- It joins two folding propeller blades to a drone's motor.
- Datum: the motor's top face, z = 0, on the shaft's axis.
- Motor: a shaft head of 10 mm stands 3 mm above z = 0 and centres the part. Two M3 screws on an 18 mm circle, square to the line of the blades, drive it.
- Blades: each pivots 17 mm from the axis, on an upright axis. Its root is 5 mm thick with an 8.2 mm bore, between two 0.5 mm washers of 9 mm bore, with a spring washer that needs 0.7 mm.
- A cover plate lies over both pivots, held by M4 screws. It must not clamp the blades.
- Pull of each blade: 1,270 N outward at the middle of its root. Torque: 1.25 N·m.
- Rain and spray mist.
- 24,000 a year.

The blades' pull decides the thickness, because it acts above the hub and bends it. At 6 mm thickness the pull lies 6 mm above the hub's mid-plane. The weakest section is across the middle, where the shaft bore and both M3 holes leave about 15 mm of a 32 mm waist. There 1,270 N gives 14 MPa of tension and 86 MPa of bending, 100 MPa in all, with no help from the cover plate. A380 yields near 160 MPa.

Two posts of 8 mm carry the blades. They are 6.7 mm high, the sum of root, washers and spring gap, so the plate seats on the posts and the blades stay free to swing. The posts' roots are rounded by 0.5 mm, which the washers' wider bore clears.

Die casting suits the shape, with 3° on the outline and 1° on the posts. The bore is then reamed to 10.05 mm, the M3 holes are drilled and the posts are tapped M4.

The part in FreeCAD (millimetres):

```python
"""Propeller hub."""

from math import radians, tan
import FreeCAD as App
import Part
from FreeCAD import Vector

M3_CLEAR = 3.4
SHAFT_HEAD_D = 10  # carries the lift and centres the propeller
HUB_PCD = 18
PIVOT_X = 17
PIVOT_D = 8
HUB_T = 6
WASHER_T = 0.5
ROOT_T = 5
HUB_WAIST = 16  # 100 MPa under a blade's pull of 1270 N, with no help from the plate
POST_FILLET = 0.5  # lies in the bore of the lower friction washer
WAVE_GAP = 0.7  # a wave spring presses a blade's washers with 60 N


def both_sides(half):
    return half + [(-x, y) for x, y in reversed(half)]


HUB_HOLES = [(0, HUB_PCD / 2), (0, -HUB_PCD / 2)]
PIVOTS = [(PIVOT_X, 0), (-PIVOT_X, 0)]


def outline(z, points, radius, inset=0):
    """A counter-clockwise polygon at a height, rounded and then set in."""
    corners = [Vector(x, y, z) for x, y in points]
    arcs = []
    for i, corner in enumerate(corners):
        before = (corner - corners[i - 1]).normalize()
        after = (corners[(i + 1) % len(corners)] - corner).normalize()
        n1 = Vector(-before.y, before.x, 0)
        n2 = Vector(-after.y, after.x, 0)
        r = radius if before.cross(after).z > 0 else -radius  # negative in a hollow corner
        centre = corner + (n1 + n2) * (r / (1 + n1.dot(n2)))
        middle = (n1 + n2).normalize()
        arcs.append([centre - n * (r - inset) for n in (n1, middle, n2)])
    edges = []
    for i, arc in enumerate(arcs):
        edges.append(Part.LineSegment(arcs[i - 1][2], arc[0]).toShape())
        edges.append(Part.Arc(*arc).toShape())
    return Part.Wire(edges)


def pins(z, d, length, draft, points=((0, 0),)):
    """Drafted bosses that stand on a level and narrow away from it."""
    top = d / 2 - length * tan(radians(draft))
    return [Part.makeCone(d / 2, top, length, Vector(x, y, z)) for x, y in points]


def drafted(points, radius, height, angle):
    """A rounded polygon, raised with its sides leaning in."""
    bottom = outline(0, points, radius)
    top = outline(height, points, radius, height * tan(radians(angle)))
    return Part.makeLoft([bottom, top], True, True)


def holes(d, height, points=((0, 0),)):
    return [Part.makeCylinder(d / 2, height, Vector(x, y, 0)) for x, y in points]


part = drafted(both_sides([(4, -HUB_WAIST), (13, -9), (26, -8), (26, 8), (13, 9), (4, HUB_WAIST)]), 5, HUB_T, 3)
part = part.multiFuse(pins(HUB_T, PIVOT_D, ROOT_T + 2 * WASHER_T + WAVE_GAP, 1, PIVOTS)).removeSplitter()

# the full circles on the deck are the roots of the posts
roots = [e for e in part.Edges if len(e.Vertexes) == 1 and abs(e.CenterOfMass.z - HUB_T) < 1e-4]
part = part.makeFillet(POST_FILLET, roots)

for hole in holes(SHAFT_HEAD_D + 0.05, HUB_T) + holes(M3_CLEAR, HUB_T, HUB_HOLES) + holes(4, 20, PIVOTS):
    part = part.cut(hole)

result = part
Part.show(result)
```
